A ball screw's thread groove runs out through the shoulder that should locate its thrust bearing, leaving a broken face 16 mm across. Between that shoulder and the bearing's inner ring, which is 17.1 mm outside, lies a 3 mm gap on a 12 mm journal; the part that fills it turns with the screw inside a fixed 24 mm opening, passes on up to 2,260 N as well as the clamping force of a nut, and must not tilt the bearing. The slide is built 1,200 times a year.

The bearing needs a whole, square face, and the broken shoulder cannot give one. A plain collar 3 mm thick bridges it.

Its outside is 17 mm. That covers the shoulder completely but stays inside the 17.1 mm inner ring, so it cannot rub on the bearing's fixed parts. The 12.1 mm bore slides over the journal and leaves the bearing to do the centring.

Even if the groove left only half of the shoulder, 2,260 N would press on it with 2,260 / (0.5 × π/4 × (16² − 12.1²)) = 53 MPa, so unhardened C45 has room for the nut's clamping force too. Parallel faces matter more than strength, because a wedge-shaped collar would tilt the inner ring. The ring is turned, parted off and then ground on both faces.

CAD program (CadQuery, mm):

```python
"""Spacer ring."""

import cadquery as cq

SPACER_D, SPACER_BORE, SPACER_T = 17, 12.1, 3  # a collar between the groove's broken shoulder and the inner ring

result = (
    cq.Workplane("XY")
    .circle(SPACER_D / 2)
    .circle(SPACER_BORE / 2)
    .extrude(SPACER_T)
)
```
